In a small gearbox this piece links a motor's worm to an output gear, which must turn once for 80 turns of the worm. It spins at 350 rpm on a fixed steel pin of 2 mm, between two faces 9.0 mm apart. Above the lower face, the acetal worm (one start, module 0.6, pitch diameter 5.4 mm) has its axis at 2.1 mm and 11.7 mm from the pin, square to it; the acetal output gear (32 teeth, module 0.6, profile shift -0.3) has its teeth at 4.7 to 8.7 mm and its axis 13.2 mm from the pin, with a hub of 5.8 mm reaching down beside the piece. At stall it passes on about 36 mN m. Make 200,000 a year, to run in grease.

The centre distances give the teeth: 2 x 11.7 - 5.4 = 18 mm, or 30 teeth for the worm, and 44 - 32 = 12 for the output gear. The ratio is 30 x 32/12 = 80, as asked. Both rings are one moulding, so no joint carries the torque between them.

Both mates are acetal, so I choose nylon, which wears less against it than acetal on itself. The large teeth are straight. They touch the worm only in a small spot, but they draw from the mould without unscrewing. The 12 teeth get a shift of +0.3, which matches the output gear and thickens their roots. At stall they carry 36/3.6 = 10 N.

The large ring is 4 mm high and cored from below to a web of 1.6 mm, so that it shrinks evenly. Its tips reach 9.6 mm from the pin and clear the output hub by 0.7 mm. The bore is 2.12 mm at its waist, and the piece has 0.4 mm of end play.

CAD program (CadQuery, mm):

```python
"""Worm wheel, about its pin's axis. The lower face that it runs on is at z = 45.2, and the worm lies toward -y."""

import math
import cadquery as cq

THIN = 1.6  # web
FINE_DRAFT = 0.6  # bore
LEAD_IN = 0.3
MODULE, PRESSURE, BACKLASH = 0.6, 20, 0.12
WORM_TEETH = 30
STEP_TEETH = 12
STEP_SHIFT, STEP_ANGLE = 0.3, -55
FACE = 4
GEAR_HUB = 5.6
PIN_D = 2
SPLIT_Z = 47.3  # the motor's axis
WHEEL_Z = SPLIT_Z - FACE / 2
GEAR_TOP = 53.9


def lean(height, angle):
    return abs(height) * math.tan(math.radians(angle))


def polar(radius, angle):
    return radius * math.cos(math.radians(angle)), radius * math.sin(math.radians(angle))


def turned(profile):
    """Revolves a profile of (radius, z) about the upright axis."""
    return cq.Workplane("XZ").polyline(profile).close().revolve(360, (0, 0, 0), (0, 1, 0))


def bore(d, z0, z1, draft=0):
    """A hole formed by a core pin, with its lead-in at z0."""
    mouth = z0 + math.copysign(LEAD_IN, z1 - z0)
    return turned([(0, z0), (d / 2 + LEAD_IN, z0), (d / 2, mouth), (d / 2 - lean(z1 - mouth, draft), z1), (0, z1)])


def bearing(d, z0, waist, z1):
    """A plain bearing formed by two tapered pins, d across where they meet."""
    lower, upper = [
        bore(d + 2 * lean(abs(end - waist) - LEAD_IN, FINE_DRAFT), end, waist, draft=FINE_DRAFT) for end in (z0, z1)
    ]
    return lower.union(upper)


def tooth_angle(teeth, shift, radius):
    """Half the angle that an involute tooth takes at this radius, before backlash."""
    pressure = math.radians(PRESSURE)
    there = math.acos(min(MODULE * teeth / 2 * math.cos(pressure) / radius, 1))
    return (math.pi / 2 + 2 * shift * math.tan(pressure)) / teeth + math.tan(pressure) - pressure - math.tan(there) + there


def gear(teeth, z0, z1, shift=0, toward=-90):
    """A spur gear with a tooth toward that angle."""
    pitch = MODULE * teeth / 2
    root, tip = pitch - MODULE * (1.25 - shift), pitch + MODULE * (1 + shift)
    start = max(pitch * math.cos(math.radians(PRESSURE)), root + 0.1)
    middle = (start + tip) / 2

    def flank(k, side, radius):
        half = tooth_angle(teeth, shift, max(radius, start)) - BACKLASH / 4 / pitch
        return polar(radius, 360 * k / teeth + toward + side * math.degrees(half))

    profile = cq.Workplane("XY", origin=(0, 0, z0)).moveTo(*flank(0, -1, start))
    for k in range(teeth):
        profile = (
            profile.threePointArc(flank(k, -1, middle), flank(k, -1, tip))
            .lineTo(*flank(k, 1, tip))
            .threePointArc(flank(k, 1, middle), flank(k, 1, start))
            .lineTo(*flank(k, 1, root))
            .lineTo(*flank(k + 1, -1, root))
            .lineTo(*flank(k + 1, -1, start))
        )
    return profile.close().extrude(z1 - z0)


def hollow(outer, inner, z0, z1):
    """Cores a wheel out between its rim and its hub, from the face at z0 to the web at z1."""
    taper = lean(z1 - z0, 2)
    return turned([(inner / 2, z0), (outer / 2, z0), (outer / 2 - taper, z1), (inner / 2 + taper, z1)])


wheel_top = WHEEL_Z + FACE
result = (
    gear(WORM_TEETH, WHEEL_Z, wheel_top)
    .union(gear(STEP_TEETH, wheel_top, GEAR_TOP, STEP_SHIFT, STEP_ANGLE + 180 + 180 / STEP_TEETH))
    .cut(hollow(MODULE * WORM_TEETH - 6.2, GEAR_HUB, WHEEL_Z, wheel_top - THIN))
    .cut(bearing(PIN_D + 0.12, WHEEL_Z, wheel_top, GEAR_TOP))
)
```
